This is the moving part of a small oil drain valve on an outdoor transformer. Screwed in, it shuts the outlet. Screwed out, it lets oil from the side inlet through. It is used rarely, with a 10 mm socket at about 5 N·m.

Distances run along the axis from the seat's face, inside a brass body:
- seat: 15 mm bore with a 0.5 mm, 45° chamfer
- chamber: 18 mm bore
- inlet: 15 mm bore from the side, centred at 8.5 mm
- O-ring: 1.8 mm cord in a groove 20.8 mm across, at 19.2 mm
- thread: M20 × 1.5 from 25 to 46 mm
- bonnet: inner face at 46 mm, outer face at 49 mm, hole 14.5 mm; screwed tight on the body with thread-locker
- weather cap: its roof is at 58 mm

It goes in from the bonnet's end before the bonnet is fitted. It must never wind out of the body, and no oil may pass the O-ring in any position. 600 a year.

One turned piece does the sealing, the driving and the stopping. Free-cutting brass C360 suits the lathe and does not rust in a valve that may stay shut for years. Only the hexagon is milled.

The nose is a 45° cone that lands on the seat's chamfer. Behind it a plain 17.9 mm barrel slides in the 18 mm chamber and squeezes the O-ring from 1.8 to 1.45 mm. It is thinner than the thread's core, so it goes in through the thread. It is long enough to stay under the O-ring over the whole stroke.

The M20 thread ends in a shoulder at 34 mm. After 12 mm, or eight turns, this meets the bonnet, so the stem cannot come out. The nose is then 11 mm off the seat, past the inlet's middle.

A 14 mm shank passes the bonnet, and a 10 mm hexagon, 7 mm long, stands outside. Shut, it ends 2 mm below the cap's roof. A valve left open by more than that keeps the cap from going home.

CAD program (FreeCAD, mm):

```python
"""Drain valve stem, shut; the seat's face is at z = 3. Its cone shuts the seat. A spanner backs it off past the inlet's middle, until after eight turns its shoulder meets the bonnet."""

import math

import FreeCAD as App
import Part
from FreeCAD import Vector

CAP_ROOF = 3
DRAIN_BORE = 15
VALVE_SEAT_Z = 3
DRAIN_CHAMBER_D = 18
STEM_PLAY, STEM_CONE, STEM_THREAD, STEM_THREAD_Z, STEM_SHOULDER_Z, STEM_LIFT = 0.1, 2, 20, 29, 37, 12
STEM_SHANK_D, STEM_AF, STEM_HEX_L = 14, 10, 7
DRAIN_NOSE = STEM_SHOULDER_Z + STEM_LIFT
BONNET_END = DRAIN_NOSE + CAP_ROOF
EDGE = 0.5


def barrel(d, z0, z1):
    """A round length on the z axis."""
    return Part.makeCylinder(d / 2, abs(z1 - z0), Vector(0, 0, min(z0, z1)))


def hexagon(across_flats, z=0):
    radius = across_flats / 2 / math.cos(math.pi / 6)
    corners = [Vector(radius * math.cos(i * math.pi / 3), radius * math.sin(i * math.pi / 3), z) for i in range(6)]
    return Part.Face(Part.makePolygon(corners + corners[:1]))


r, crest = (DRAIN_CHAMBER_D - STEM_PLAY) / 2, STEM_THREAD / 2
cone_top = VALVE_SEAT_Z + r - DRAIN_BORE / 2 - EDGE
thread_start = STEM_THREAD_Z + crest - r
chamfer_z = STEM_SHOULDER_Z - 2 * EDGE

stem = Part.makeCone(r - STEM_CONE, r, STEM_CONE, Vector(0, 0, cone_top - STEM_CONE))
stem = stem.multiFuse([
    barrel(2 * r, cone_top, STEM_THREAD_Z),
    Part.makeCone(r, crest, crest - r, Vector(0, 0, STEM_THREAD_Z)),
    barrel(STEM_THREAD, thread_start, chamfer_z),
    Part.makeCone(crest, crest - 2 * EDGE, 2 * EDGE, Vector(0, 0, chamfer_z)),
    barrel(STEM_SHANK_D, STEM_SHOULDER_Z, BONNET_END),
    hexagon(STEM_AF, BONNET_END).extrude(Vector(0, 0, STEM_HEX_L)),
])

result = stem.removeSplitter()
Part.show(result)
```
